Task: a tyre for the driven wheels of a 200 g robot car that runs on smooth white boards indoors. It must grip well, because the car steers by driving its two wheels at different speeds.

Take the open edge of the hub's rim as datum and measure outwards. The ABS rim is 38.6 in diameter there and widens to 38.9 at 7.2, where a 42 mm flange begins. The flange's edge is straight to 8.4, then slopes in to the outer face at 9.2. The tyre goes on from the open side, by hand and without glue, and must not creep off past the flange.

The axle should stand 23 mm above the floor, within 1 mm. Each wheel carries 0.65 N when running and 16 N at worst, and the motor can put 0.05 N m through it. Quantity: 4,000 a year.

Grip on a smooth floor and a fit without glue both point to soft rubber. I choose natural rubber of about 50 Shore A, compression moulded.

The free bore is 37.4 mm, so the rim stretches it by 3%. With a modulus near 2.4 MPa and a section of 31 mm², the hoop pull is about 2.1 N. That presses on the rim with 2π × 2.1 = 13 N in all, and at a friction of 0.5 it holds 0.13 N m, over twice the motor's torque.

A rebate 42.4 mm in diameter takes the flange's straight edge, so the tyre can't creep outwards. The tyre is 8.4 mm wide and ends where that edge does.

The mould parts at mid-tread. The tread falls 0.2 mm from there to each side, so both halves release, and leaves a seam 0.1 mm high. Shoulders are rounded to 1.2 mm. The free diameter is 46 mm; stretching adds about half a millimetre to the radius, within the axle's tolerance.

The model, in CadQuery:

```python
"""Tyre. Moulded rubber, crowned from its parting seam, stretched over the rim and rebated for the disc."""

import cadquery as cq

WHEEL_R = 23
HUB_W = 9.2
DISC_T = 2
RIM_D = 38.6
TYRE_W, TYRE_CROWN, TYRE_SHOULDER, TYRE_REBATE = 8.4, 0.2, 1.2, 42.4
SEAM_W, SEAM_H = 0.3, 0.1
TYRE_STRETCH = 1.2  # 3% on the rim

bore, crown = (RIM_D - TYRE_STRETCH) / 2, WHEEL_R - SEAM_H
seam = [(r, (TYRE_W + s * SEAM_W) / 2) for r, s in ((crown, -1), (WHEEL_R, -1), (WHEEL_R, 1), (crown, 1))]
section = (
    cq.Sketch()
    .polygon([
        (bore, 0), (crown - TYRE_CROWN, 0), *seam, (crown - TYRE_CROWN, TYRE_W),
        (TYRE_REBATE / 2 + 0.1, TYRE_W), (TYRE_REBATE / 2, HUB_W - DISC_T), (bore, HUB_W - DISC_T),
        (bore, 0),
    ])
    .vertices(">>X[-3]").fillet(TYRE_SHOULDER)
    .reset()
    .vertices("<X").fillet(0.5)
    .reset()
)
tyre = cq.Workplane("XZ").placeSketch(section).revolve(360, (0, 0, 0), (0, 1, 0))

result = tyre
```
